A plush kitten's right foreleg flaps on a pivot, and the gap between body and leg must stay shut so that no filling shows or comes out. Design what closes it.

Take the pivot axis as datum, with distances measured outward from the toy's middle plane. The body skin crosses the axis at about 25 mm and slopes steeply there; it has a 15 mm hole round the axis. The inner skin of the foreleg crosses at about 31 mm, leans 16.5 degrees inward at the top and also has a 15 mm hole. A 14 mm boss and the pivot run through both.

The leg swings 12.4 degrees each way, twice a second. The drive allows only about 25 N mm at the shoulder, and that includes lifting the leg. 50,000 a year.

The closure must twist with the leg and add little torque, so it is a cup of stretch knit, 1 mm thick, and not plush. At 10 mm radius a swing of 12.4 degrees moves the cloth 10 × 0.216 = 2.2 mm each way, which the knit takes by stretching. A sliding cover would leave a gap for fibre.

The cup is drawn over a pad and trimmed. Its brim is about 30 mm across and lies on the body skin, where it is stitched. From there a cone narrows to about 20 mm across at the leg. Its top follows the leaning surface of the foreleg, so it can be sewn on without a fold. A 15 mm hole through the top keeps it clear of the boss and the pivot.

Both seams need cloth to hold all round. With the cone centred on the pivot axis at the leg and the brim cut to a 30 mm circle, less than 1 mm of brim would be left outside the cone's foot at the upper back, and at the bottom the ring on the leg would be only about 1 mm wide, so stitches would tear out of the knit and let filling through. So the cone sits 2 mm lower and 1 mm further forward, which makes that ring about 2.5 mm wide or more all round, and the brim is trimmed about 3 mm outside the cone's foot all round. A 4 mm brim would cross the belly seam, which runs 15 mm in front of the axis.

The part in build123d (millimetres):

```python
"""Right armhole, in its place on the toy: x = 0 is the middle plane, the right side is -x, the front is -y and z is up.
The pivot axis runs along x at y = -16, z = 154. The cup is built on the left and mirrored."""

import math
from bisect import bisect
from functools import cache
from itertools import accumulate
from build123d import *

PLUSH = 1
NECK_Z = 188
FIGURE = [
    (0, 51, -17, 66, 20, 3.4, 2.7, 0), (6, 57, -28, 70, 15, 3.2, 2.7, 0), (16, 63, -47, 71, 7, 2.7, 2.4, 0),
    (34, 65, -54, 70, 3, 2.5, 2.3, 0), (57, 64, -57, 69, 0, 2.5, 2.15, 0), (82, 62, -57, 62, -3, 2.6, 2.2, 0),
    (100, 60, -54, 56, -2, 2.8, 2.2, 0.02), (114, 55, -48, 50, 4, 3, 2.1, 0.36), (128, 49, -43, 46, 9, 2.8, 2, 0.58),
    (142, 45, -40, 43, 10, 2.6, 2, 0.73), (162, 43, -39, 40, 9, 2.6, 2, 0.75), (176, 43, -39, 38, 2, 2.6, 2, 0.38),
    (188, 46, -39, 37, -10, 2.5, 1.9, 0), (200, 54, -41, 39, -19, 2.9, 1.8, 0), (214, 60, -42, 42, -20, 3.1, 1.7, 0),
    (230, 58, -40, 43, -19, 3, 1.7, 0), (246, 50, -36, 38, -15, 2.7, 1.8, 0), (258, 41, -29, 30, -9, 2.5, 2, 0),
    (265, 29, -20, 21, -5, 2.3, 2, 0), (268, 14, -10, 9, -3, 2, 2, 0), (268.6, 3, -5, 0, -2.5, 2, 2, 0),
]
ARMPIT_X = (16, 34)  # the chest falls away to the armpit between these
PUFFS = [(14, 220, 21, 19, 10.5), (0, 232, 18, 27, 11.5), (0, 205, 24, 17, 8)]
SHOULDER_Y, SHOULDER_Z = -16, 154
ARM_PLANE_X, ARM_LEAN = 34.5, 16.5
PAW_AT = (-57, 31)
PAW_R = 21.5
WRIST_SLOPE, WRIST_DROP = 55, 11
SLEEVE = [
    (12, 2, 13, -4, 2.4, 3), (9.5, 7.5, 12, -9, 3.1, 9.5), (5, 11.5, 9.5, -15, 3.4, 14.5), (-1, 13, 6, -20, 3.8, 17.5), (-8, 12, 0, -26, 6, 19),
    (-13, 8, -14, -37, 11, 19), (-16, 6, -30, -41, 16, 19), (-19, 7, -45, -30, 20, 20), (-23, 12, -57, -12, 21, 20),
]
ARMHOLE_D, ARMHOLE_BRIM, PIVOT_HOLE = 20, 3, 15  # the brim is measured outward from the cone's foot
ARMHOLE_AT = (31, SHOULDER_Y - 1, SHOULDER_Z - 2)  # forward of the pivot axis and below it, so that the ring on the leg is wide enough to sew all round
ARMHOLE_TAPER, ARMHOLE_TILT = 31, (0, 12, -18)
EYE_SEAT, NOSE_SEAT = ((23, -35.5, 238.5), 18, 18, 7, 15), ((0, -49.5, 237), 0, 26, 4.5, 11)
DRAFT = 1
ARM_THROW = 3
ROCKER_SPAN = 14
ARM_CRANK_ANGLE = 40


def eased(rows, step):
    """Rows at even steps, on curves that pass through the given ones and never overshoot them."""
    steps = [math.hypot(b[0] - a[0], max(abs(v - u) for u, v in zip(a[1:4], b[1:4]))) for a, b in zip(rows, rows[1:])]
    rates = [[(v - u) / h for u, v in zip(a, b)] for a, b, h in zip(rows, rows[1:], steps)]
    slopes = [rates[0], *([2 * p * q / (p + q) if p * q > 0 else 0 for p, q in zip(a, b)] for a, b in zip(rates, rates[1:])), rates[-1]]
    run, count, out = [0, *accumulate(steps)], round(sum(steps) / step), []
    for i in range(count + 1):
        k = min(bisect(run, run[-1] * i / count), len(steps)) - 1
        t, h = (run[-1] * i / count - run[k]) / steps[k], steps[k]
        out.append([(1 + 2 * t) * (1 - t) ** 2 * a + t * (1 - t) ** 2 * h * p + t * t * (3 - 2 * t) * b + t * t * (t - 1) * h * q
                    for a, b, p, q in zip(rows[k], rows[k + 1], slopes[k], slopes[k + 1])])
    return out


def oval(a0, a1, b0, b1, mid, full0=2, full1=2):
    """A fine closed outline (a, b), widest from a0 to a1 at b = mid; fullness 2 is an ellipse, 3 a rounded square."""
    points = []
    for k in range(241):
        c, s = -math.cos(math.tau * k / 240), -math.sin(math.tau * k / 240)
        reach, full = (b0, full0) if s < 0 else (b1, full1)
        r = (abs(c) ** full + abs(s) ** full) ** (-1 / full)
        points.append(((a0 + a1) / 2 + (a1 - a0) / 2 * r * c, mid + (reach - mid) * r * abs(s)))
    return points


def spaced(points, count, crowd=0.0, start=0):
    """A ring of so many points along such an outline; crowd packs them closer on its first half."""
    run = [0, *accumulate(math.dist(a, b) * (1 + crowd * math.sin(math.tau * (k + 0.5) / 240)) for k, (a, b) in enumerate(zip(points, points[1:])))]
    ring = []
    for k in range(count):
        s = (run[60] + run[-1] * (k + start - count // 4) / count) % run[-1]
        i = min(bisect(run, s), 240) - 1
        ring.append(Vector(points[i]) + (Vector(points[i + 1]) - Vector(points[i])) * ((s - run[i]) / (run[i + 1] - run[i])))
    return ring


def centre(ring):
    return sum(ring, Vector()) / len(ring)


def facing(ring):
    return sum((a.cross(b) for a, b in zip(ring, ring[1:] + ring[:1])), Vector()).normalized()


def pad(rings, inset=0.0, fanned=False):
    """The smooth solid lofted through these rings, drawn in by inset all over; fanned rings turn round a bend."""
    inset *= math.copysign(1, facing(rings[1]).dot(centre(rings[2]) - centre(rings[0])))
    grid, last = [], len(rings) - 1
    for i, ring in enumerate(rings):
        before, after = rings[max(i - 1, 0)], rings[min(i + 1, last)]
        points = [p - (ring[(j + 1) % len(ring)] - ring[j - 1]).cross(after[j] - before[j]).normalized() * inset for j, p in enumerate(ring)]
        if i in (0, last):
            middle, axis = centre(points), facing(ring)
            points = [p - axis * (p - middle).dot(axis) for p in points]
        grid.append(points)
    if fanned:
        side = Face.make_surface_from_array_of_points([ring + ring[:1] for ring in grid], tol=0.02, min_deg=3)
        return Solid(Shell([side, *(Face(Wire([edge])) for edge in side.edges() if edge.is_closed)]))
    return Solid.make_loft([Wire([Edge.make_spline(ring, periodic=True, parameters=list(range(len(ring) + 1)))]) for ring in grid])


def ramp(value, low, high):
    t = min(max((value - low) / (high - low), 0), 1)
    return t * t * (3 - 2 * t)


def zone(x=(-300, 300), y=(-300, 300), z=(-300, 300)):
    """The box between these limits."""
    return Solid.make_box(x[1] - x[0], y[1] - y[0], z[1] - z[0], Plane((x[0], y[0], z[0])))


def figure_outline(z, half, front, back, mid, full, back_full, pit):
    points = []
    for x, y in oval(-half, half, front, back, mid, full, back_full):
        if y < mid:
            swell = [rise * max(1 - ((x - px) / wide) ** 2 - ((z - pz) / high) ** 2, 0) ** 1.5 for at, pz, wide, high, rise in PUFFS for px in {at, -at}]
            y = mid + (y - mid) * (1 - pit * ramp(abs(x), *ARMPIT_X)) - sum(s ** 2.5 for s in swell) ** 0.4
            for (px, py, pz), turn, tilt, flat, blend in (EYE_SEAT, NOSE_SEAT):
                level = py + (abs(x) - px) * math.tan(math.radians(turn)) + (z - pz) * math.tan(math.radians(tilt)) / math.cos(math.radians(turn))
                y += (level - y) * ramp(math.hypot(abs(x) - px, z - pz), blend, flat)
        points.append((x, y, z))
    return points


@cache
def trunk(inset=0):
    return pad([spaced(figure_outline(*row), 64, 0.3) for row in eased(FIGURE, 5) if row[0] < NECK_Z + 8], inset)


WRIST = Pos(PAW_AT) * Rot(0, 0, 90 - WRIST_SLOPE) * Pos(0, -WRIST_DROP, 0)  # the wrist seam; the paw lies toward +y


@cache
def sleeve(inset=0):
    """The left foreleg in its own plane, +z outward. Deeper than the cloth it is drawn in rib by rib, and starts behind the thin shoulder."""
    r = math.sqrt(PAW_R ** 2 - WRIST_DROP ** 2)
    cuff = [(*tuple((WRIST * Pos(r, past)).position)[:2], *tuple((WRIST * Pos(-r, past)).position)[:2], r, r) for past in (0, 5)]
    deep = inset if inset > PLUSH else 0
    rings = [spaced([(ax + (bx - ax) * t, ay + (by - ay) * t, z) for t, z in oval(edge, 1 - edge, -max(inward - deep, 1.5), outward - deep, 0)], 32, start=2)
             for ax, ay, bx, by, inward, outward in eased(SLEEVE[3 if deep else 0:] + cuff, 3.5) for edge in [deep / math.hypot(bx - ax, by - ay)]]
    return pad(rings, inset - deep, fanned=True)


SIDEWAYS = Location(Plane.YZ)  # x, y, z of a piece along the product's y, z, x


def at_shoulder(d, x0, x1):
    """A round room about the left shoulder's axis."""
    return peg(d, x0, x1, (SHOULDER_Y, SHOULDER_Z), 0).moved(SIDEWAYS)


def armhole_cone(inset):
    """The cone that the cup follows, drawn in by inset."""
    cone = peg(ARMHOLE_D - 2 * inset + ARMHOLE_D * math.tan(math.radians(ARMHOLE_TAPER)), -ARMHOLE_D / 2, ARMHOLE_D / 2, draft=ARMHOLE_TAPER)
    return cone.moved(Pos(ARMHOLE_AT) * Rot(ARMHOLE_TILT) * SIDEWAYS)


def armhole_cup(side, inset):
    """What stands between the body and that foreleg's sleeve, drawn for the left."""
    arm = shoulder(side) * (SIDEWAYS * Pos(SHOULDER)).inverse() * arm_plane(1)
    return (armhole_cone(inset) & zone(z=(-50, -inset / 2)).moved(arm)) - sleeve(-inset).moved(arm)


def armhole(side):
    with BuildPart() as cup:
        add(trunk(-PLUSH) & armhole_cone(-ARMHOLE_BRIM))  # the brim follows the cone's foot
        add(armhole_cup(side, 0))
        add(trunk(), mode=Mode.SUBTRACT)
        add(armhole_cup(side, PLUSH), mode=Mode.SUBTRACT)
        add(at_shoulder(PIVOT_HOLE, 0, 100), mode=Mode.SUBTRACT)
    return cup.part


def peg(d, z0, z1, at=(0, 0), draft=DRAFT):
    """A round feature, d across at z0, that narrows with the draft toward z1 (a negative draft widens it)."""
    way, length = math.copysign(1, z1 - z0), abs(z1 - z0)
    base = Plane((*tuple(at)[:2], z0), x_dir=(0.6, 0.8, 0), z_dir=(0, 0, way))
    if not draft:
        return Solid.make_cylinder(d / 2, length, base)
    return Solid.make_cone(d / 2, d / 2 - length * math.tan(math.radians(draft)), length, base)


SHOULDER = Vector(SHOULDER_Y, SHOULDER_Z)


def arm_plane(side):
    """The plane of the left (1) or right (-1) foreleg in the middle of its stroke."""
    return Pos(side * ARM_PLANE_X, SHOULDER_Y, SHOULDER_Z) * Rot(0, -side * ARM_LEAN, 0) * SIDEWAYS


def arm_angle(side):
    """How far the crank holds that foreleg under the middle of its stroke."""
    pin = Vector(ROCKER_SPAN, 0) + Vector(side * ARM_THROW, 0).rotate(Axis.Z, ARM_CRANK_ANGLE)
    return math.degrees(math.atan2(pin.Y, pin.X))


def shoulder(side):
    return SIDEWAYS * Pos(SHOULDER) * Rot(0, 0, arm_angle(side))


piece = armhole(-1)
about = Plane.YZ

with BuildPart() as mirrored:
    add(piece.mirror(about))

result = mirrored.part
```
